- Lowest of four stacked sections that close the back of a steel cabinet and stop it leaning sideways.
- Datum: the cabinet's rear face, mid-width, at floor level; x across, z up. The section covers z = 0 to 400.
- Rear posts, |x| = 419 to 457, have M4 threads at x = ±438, z = 30, 200 and 370. Up to 25 mm of depth is free between them.
- The base's rear rim, below z = 0, has M4 threads at x = -330, 0, 330, z = -19. Bumpers cover its corners from |x| = 367 outward and lie flat on the rim, so the lip must end short of them.
- The next section's lip hangs over this one's upper edge, flat on the rear face, down to z = 372.5. Its two M4 screws arrive at x = ±230, z = 394.5 and need threads here.
- Load: 250 N of sideways shear, passed from section to section.
- 30,000 a year; damp garage.

Shear in its own plane suits very thin sheet, provided the edges are held. This is 0.6 mm DC01, punched and ribbed on a turret, folded on a brake and powder coated.

The middle is a pan sunk 15 mm between the posts and 835 wide, which leaves 1.5 mm each side. Its walls and 26 ribs, 1.5 deep, keep the sheet from drumming and buckling. Flat flanges lie on the posts with three screws each: 250 x 400 / 876 / 3 = 38 N a screw.

A 28 mm lip at the bottom laps the base's rim. At the top the wall turns back by 9 mm, flush with the rear face, so the next section's lip lies flat on it. Two 5 mm holes there have room behind for square weld nuts. Each seam screw takes 125 N, or 125 / (4 x 0.6) = 52 MPa of bearing. A wider return would foul the brake's punch.

The part in FreeCAD (millimetres):

```python
"""Lowest back. A pan sunk between the posts, whose lower lip is screwed to what is below it, so that the four resist racking as one. The origin is at mid-height, 200 mm above the brief's datum; y points up and z rearward."""

import FreeCAD as App
import Part
from FreeCAD import Vector

WIDTH = 914
RIM = 38
T_BACK = 0.6
CLEAR = 5
RIB_W, RIB_H, RIB_PITCH = 3, 1.5, 28.3     # crest, depth, pitch; being pressed, they also stand out inside
POST_W = 38
POST_MID = POST_W / 2
BACK_H, BACK_W, BACK_RECESS, BACK_LIP, BACK_LIP_L = 400, 835, 15, 28, 720
BACK_SCREWS, LIP_SCREWS = (-170, 0, 170), (-330, 0, 330)
SEAM_SCREWS, SEAM_DROP, SEAM_RETURN = (-230, 230), 5.5, 9    # a seam's screws, how far under it they stand, and the return for their nuts
BACK_RIB_SPANS, BACK_RIB_ROWS = ((-400, -15), (15, 400)), range(-6, 7)

X, Y, Z = Vector(1, 0, 0), Vector(0, 1, 0), Vector(0, 0, 1)


def fold(across, line, t, length):
    """A sheet that lies on the left of the line, folded at right angles; the inside radius is t."""
    normal = across.cross(Z)
    line = [across * x + Z * z for x, z in line]
    runs = [(b - a).normalize() for a, b in zip(line, line[1:])]
    other = [
        p + normal.cross(a + b) * t
        for p, a, b in zip(line, [Vector(), *runs], [*runs, Vector()])
    ]
    section = []
    last = other[0]
    for points in (line, other[::-1]):
        runs = [(b - a).normalize() for a, b in zip(points, points[1:])]
        section.append(Part.LineSegment(last, points[0]))
        last = points[0]
        for corner, a, b in zip(points[1:], runs, runs[1:]):
            r = 2 * t if a.cross(b).dot(normal) > 0 else t
            start, end = corner - a * r, corner + b * r
            middle = corner + (b - a) * (r * (1 - 0.5 ** 0.5))
            section += [Part.LineSegment(last, start), Part.Arc(start, middle, end)]
            last = end
        section.append(Part.LineSegment(last, points[-1]))
        last = points[-1]
    face = Part.Face(Part.Wire([s.toShape() for s in section]))
    return face.translated(normal * (-length / 2)).extrude(normal * length)


def holes(t, points, z, d=CLEAR):
    return [Part.makeCylinder(d / 2, t, Vector(x, y, z - t)) for x, y in points]


def ribs(z):
    """The forms of the ribs, pressed down from the face at z."""
    length = BACK_RIB_SPANS[0][1] - BACK_RIB_SPANS[0][0]
    crest, root = RIB_W / 2, RIB_W / 2 + RIB_H
    x = length / 2 - crest
    section = Part.makePolygon([
        Vector(-x, -root, z),
        Vector(-x, root, z),
        Vector(-x, crest, z - RIB_H),
        Vector(-x, -crest, z - RIB_H),
        Vector(-x, -root, z),
    ])
    middle = Part.Face(section).extrude(X * (2 * x))
    end = Part.makeCone(crest, root, RIB_H, Vector(0, 0, z - RIB_H), Z, 180)
    rib = middle.multiFuse([
        end.rotated(Vector(), Z, 90).translated(X * -x),
        end.rotated(Vector(), Z, -90).translated(X * x),
    ]).removeSplitter().Solids[0]
    return [
        rib.translated(Vector((a + b) / 2, k * RIB_PITCH, 0))
        for a, b in BACK_RIB_SPANS for k in BACK_RIB_ROWS
    ]


t, h, sunk = T_BACK, BACK_H - 1, T_BACK - BACK_RECESS
side = [(WIDTH / 2 - 2, t), (BACK_W / 2 - t, t), (BACK_W / 2 - t, sunk)]
seam_return = (h / 2 - SEAM_RETURN, -t)

back = fold(X, side + [(-x, z) for x, z in side[::-1]], t, h - 4 * t)
back = back.fuse(fold(Y, [seam_return, (h / 2 - t, -t), (h / 2 - t, sunk), (t - h / 2, sunk), (t - h / 2, -t)], t, BACK_W - 4 * t))
back = back.fuse(fold(Y, [(t - h / 2, -5), (t - h / 2, t), (-h / 2 - BACK_LIP, t)], t, BACK_LIP_L)).removeSplitter()
back = back.multiFuse(ribs(sunk - t))
back = back.cut(ribs(sunk))
back = back.cut(
    holes(t, [(k * (WIDTH / 2 - POST_MID), y) for k in (-1, 1) for y in BACK_SCREWS], t)
    + holes(t, [(x, -(BACK_H + RIM) / 2) for x in LIP_SCREWS], t)
    + holes(t, [(x, BACK_H / 2 - SEAM_DROP) for x in SEAM_SCREWS], 0)
)

result = back.removeSplitter()
Part.show(result)
```
